A robot's spinning mop pad hangs under a stiff plastic disc. Its edge needs a soft guard, because the pad swings out along walls and furniture legs. Heights are from the disc's flat underside, radii from its axis.

- Disc: 57 mm radius at the underside, 56.9 mm at the top of its edge, 4.8 mm up.
- The cloth pad lies against the underside. Its back reaches a 62.5 mm radius and should be covered; its fringe reaches further and must stay free.
- When the pad is lifted, the robot's body hangs over the guard. Nothing may stand higher than 3 mm beyond a 62.9 mm radius, nor higher than 7 mm at 59.6 mm.
- Knocks of up to 5 N; 180 rpm; always wet.
- It must stay on without fasteners or glue. 600,000 a year.

A TPU ring takes the knocks and can hold itself on by its own stretch. Its bore radius is 55.8 mm, 2 % under the disc, which is enough to grip and still lets a worker pull it over by hand.

The ring lies flat on the pad's back and reaches 62.4 mm as moulded, 63.5 mm once stretched over the disc, so it covers the cloth but leaves the fringe outside. It is 5 mm high out to a 57.9 mm radius as moulded, 59 mm on the disc. From there the top slopes down to 2 mm at the outer edge, because a square edge of full height would strike the body when the pad lifts.

The slope, its slots and the outer edge are moulded 1.1 mm further in than they lie on the disc, because the stretch moves them out by that much. At a 62.9 mm radius the fitted ring stands 5 - 3 x (61.8 - 57.9) / 4.4 = 2.3 mm high, 0.7 mm less than the body allows. Moulded with the slope from 59 mm and the edge at 63.5 mm, it would stand 5 - 3 x (61.8 - 59) / 4.4 = 3.1 mm high there and touch the body.

Forty-five small slanted slots, 1.3 x 4 mm, run round the slope. They are open upward, so they come out of the mould with the rest.

It is injection moulded, parted at the flat underside, with the core forming the bore. No slides are needed.

The part in CadQuery (millimetres):

```python
"""Pad rim. The disc's flat underside lies at z = 8."""

import cadquery as cq

PAD_TOP = 8
PAD_RIM_R = (57, 62.4)  # the disc, and the rim's edge as moulded: the stretch moves it out by 1.1

r0, r1 = PAD_RIM_R
bore = r0 - 1.2  # 2% under the disc that it is stretched over

rim = (
    cq.Workplane("XZ")
    .polyline([(bore, PAD_TOP), (r1, PAD_TOP), (r1 - 0.1, 10), (r0 + 0.9, 13), (bore - 0.1, 13)])
    .close()
    .revolve(360, (0, 0, 0), (0, 1, 0))
)
rim = rim.edges("%CIRCLE").edges(">>Z[1]").fillet(1)
rim = rim.edges("%CIRCLE").edges(">Z").edges(cq.selectors.RadiusNthSelector(-1)).fillet(1.5)

# One pocket, narrowing downward from z = 14 to z = 9.8
pocket = (
    cq.Workplane(cq.Plane(origin=(0, 0, 14), xDir=(1, 0, 0), normal=(0, 0, -1)))
    .rect(1.3, 4)
    .extrude(14 - 9.8, taper=1)
    .rotate((0, 0, 0), (0, 0, 1), 35)
    .val()
)
pockets = (
    cq.Workplane("XY")
    .polarArray(r1 - 2.3, 0, 360, 45)
    .eachpoint(lambda loc: pocket.moved(loc))
)

result = rim.cut(pockets)
```
